Where a carriage has passed, a steel cover band 13 mm wide must be pressed back onto the barrel. Design the runner that does this at each end of the carriage, sliding on the band at up to 2 m/s. Heights are from the band's top.

Above it is a passage 13.6 mm wide with its roof at 7.05 mm, and in the roof a vertical pocket of 6 mm diameter that ends at 15.35 mm. A 4 mm hole crosses the pocket lengthwise at 11.35 mm. A coil spring of 3 mm outside diameter pushes the runner down with 5 N from the pocket's end. A plate stands 4.5 mm from the pocket's centre; its pilot in the 4 mm hole, and its key under the passage's roof, which reaches down to 5.3 mm, come within 3.6 mm of that centre. The runner must stay in place when the carriage is off the barrel. Yearly need: 10,000.

Pressed by only 5 N, the runner needs low friction more than strength, so it is acetal. The foot is 13.2 mm wide, to lay down the band's full width, and 8 mm long, which leaves 0.5 mm to the plate. Its underside is curved to 12 mm radius along the travel, so it rides onto the band from either direction.

A 5.8 mm stem guides it in the pocket. Two barbs, 6.8 mm across, snap into the cross hole and hold the runner when there is no barrel below; in service they hang free, 0.2 mm from the plate's pilot. A 1.2 mm slit lets the stem close by the 0.8 mm that the barbs need.

The spring sits in the hollow stem on a 2 mm floor. That bore widens upward by 3 degrees a side, or the closing halves would pinch the spring during assembly.

The model, in FreeCAD:

```python
"""Band shoe. From z = 0, where it rides on the cover band; its hollow stem holds the spring, and is slit so that its barbs snap into the carriage."""

from math import radians, sqrt, tan

import FreeCAD as App
import Part
from FreeCAD import Vector

MOULD_DRAFT = 0.6
BARREL_TOP = 27
COVER_BAND_W = 13
COVER_BAND_T = 0.15
SHOE_POCKET_D = 6
SHOE_L, SHOE_R, SHOE_H, SHOE_STEM_D, SHOE_STEM_TOP, SHOE_FLOOR = 8, 12, 2.6, 5.8, 39, 2
SHOE_CATCH_Z, SHOE_BARB, SHOE_BARB_W, SHOE_SLIT = 37.2, 0.4, 2, 1.2  # off the barrel the shoe drops 0.4 and hangs on its barbs
SHOE_FLARE = 3  # the spring's seat widens by this angle, so that the barbs can close round the spring
SPRING_D = 3


def narrowing(length, angle=MOULD_DRAFT):
    return length * tan(radians(angle))


def side_view(outline):
    """A section through the axis, from its outline of (place along the axis, radius)."""
    corners = [Vector(0, r, along) for along, r in outline]
    return Part.Face(Part.makePolygon(corners + corners[:1]))


def turned(outline):
    """A ring or disc with that section."""
    return side_view(outline).revolve(Vector(0, 0, 0), Vector(0, 0, 1), 360)


def round_bottomed(y, half_width, low, bottom, high):
    """A wire across y, with straight sides and top and an arc below."""
    left, right = Vector(-half_width, y, low), Vector(half_width, y, low)
    top_left, top_right = Vector(-half_width, y, high), Vector(half_width, y, high)
    return Part.Wire([
        Part.Arc(left, Vector(0, y, bottom), right).toShape(),
        Part.LineSegment(right, top_right).toShape(),
        Part.LineSegment(top_right, top_left).toShape(),
        Part.LineSegment(top_left, left).toShape(),
    ])


def shoe_section(y, inset=0):
    half_width = SHOE_L / 2 - inset
    low = SHOE_R - sqrt((SHOE_R - inset) ** 2 - half_width ** 2)
    return round_bottomed(y, half_width, low, inset, SHOE_H - inset)


top, catch = (z - BARREL_TOP - COVER_BAND_T for z in (SHOE_STEM_TOP, SHOE_CATCH_Z))
stem, seat, barb = SHOE_STEM_D / 2, SPRING_D / 2 + 0.2, SHOE_POCKET_D / 2 + SHOE_BARB

barbs = turned([(catch, 0), (catch, barb), (catch + 0.3, barb), (top, stem - 0.3), (top, 0)])
barbs = barbs.common(Part.makeBox(SHOE_L, SHOE_BARB_W, 2 * top, Vector(-SHOE_L / 2, -SHOE_BARB_W / 2, -top)))

half_length = COVER_BAND_W / 2 + 0.1
inset = narrowing(half_length)
shoe = Part.makeLoft([shoe_section(-half_length, inset), shoe_section(0), shoe_section(half_length, inset)], True, True)
shoe = shoe.fuse(turned([(SHOE_FLOOR, 0), (SHOE_FLOOR, stem), (top - 0.3, stem), (top, stem - 0.3), (top, 0)]))
shoe = shoe.fuse(barbs).removeSplitter()
shoe = shoe.cut(turned([(SHOE_FLOOR, 0), (SHOE_FLOOR, seat), (top, seat + narrowing(top - SHOE_FLOOR, SHOE_FLARE)), (top, 0)]))

slit_bottom = SHOE_H + 0.5
slit = Part.Face(round_bottomed(-SHOE_STEM_D, SHOE_SLIT / 2, slit_bottom + SHOE_SLIT / 2, slit_bottom, top + 1))
shoe = shoe.cut(slit.extrude(Vector(0, 2 * SHOE_STEM_D, 0)))

result = shoe.removeSplitter()
Part.show(result)
```
